A control box stands on two uprights behind a trolley, and each upright is carried by one level piece, this one. That makes 160 a year.

It starts at the rear face of a 5 mm plate and ends at the upright's front face, 150 mm further back. From the plate an M5 x 16 countersunk screw comes in on its axis. A bracket on its top fixes it to the plate as well, with an M5 screw 18 mm from the plate. At the far end two larger brackets, above and below, have their M5 screws 22 mm from the upright. All bracket screws pair with nuts for a 6 mm slot. The brackets are 18 mm wide.

The worst load is 177 N downward, 112.5 mm from the plate, when someone strikes the emergency stop. It is indoors and sometimes wiped.

Brackets with slot nuts on top and underneath point to 20 x 20 slotted profile, anodised 6063-T6. It is sawn square to 150 mm, and the slots save drilling for three bracket screws.

The load bends it most at the plate: 177 x 112.5 = 20 N m. The section modulus is about 710 mm³, so the stress is 28 MPa, far below yield.

The profile's core hole is 4.2 mm, already the tapping size for M5. One end is tapped to 14 mm. The screw loses 5 mm in the plate and enters by 11 mm, so it can't bottom. It clamps the arm to the plate and can take the whole pull from the bending: 20 N m over the 10 mm from its axis to the arm's lower edge is 2 kN, which an M5 screw carries if it is well tightened. The bracket above helps, but only friction holds it along the slot. The other end needs no work, since the two large brackets hold it to the upright.

The part in build123d (millimetres):

```python
"""Arm."""

import math
from build123d import *

CORE = {3: 2.5, 4: 3.3, 5: 4.2, 12: 10.2}
PROFILE, SLOT_OPEN, SLOT_LIP, SLOT_WIDE, SLOT_DEEP, PROFILE_WEB, PROFILE_R = 20, 6.2, 1.6, 11, 6.1, 1.5, 1.5
ARM_L = 150
ARM_TAP = 14
SIDES = (-1, 1)


def profile_section():
    half, lean = PROFILE / 2, PROFILE_WEB / math.sqrt(2)
    slot = [(SLOT_OPEN / 2, half), (SLOT_OPEN / 2, half - SLOT_LIP), (SLOT_WIDE / 2, half - SLOT_LIP), (SLOT_WIDE / 2, SLOT_WIDE / 2 + lean), (half - SLOT_DEEP - lean, half - SLOT_DEEP)]
    with BuildSketch() as section:
        RectangleRounded(PROFILE, PROFILE, PROFILE_R)
        with PolarLocations(0, 4):
            Polygon(*reversed(slot), *[(-x, y) for x, y in slot], align=None, mode=Mode.SUBTRACT)
        Circle(CORE[5] / 2, mode=Mode.SUBTRACT)
    return section.sketch


def profile(length, mitred=False):
    """A length of profile along z, centred; mitred, it is longest on its +x face."""
    with BuildPart() as bar:
        extrude(profile_section(), amount=length / 2, both=True)
        if mitred:
            for s in SIDES:
                split(bisect_by=Plane(origin=(PROFILE / 2, 0, s * length / 2), z_dir=(1, 0, -s)))
    return bar.part


with BuildPart() as arm:
    add(profile(ARM_L))
    with Locations((0, 0, ARM_L / 2)):
        Hole(5 / 2, ARM_TAP)  # M5 for the screw through the post plate

result = arm.part
```
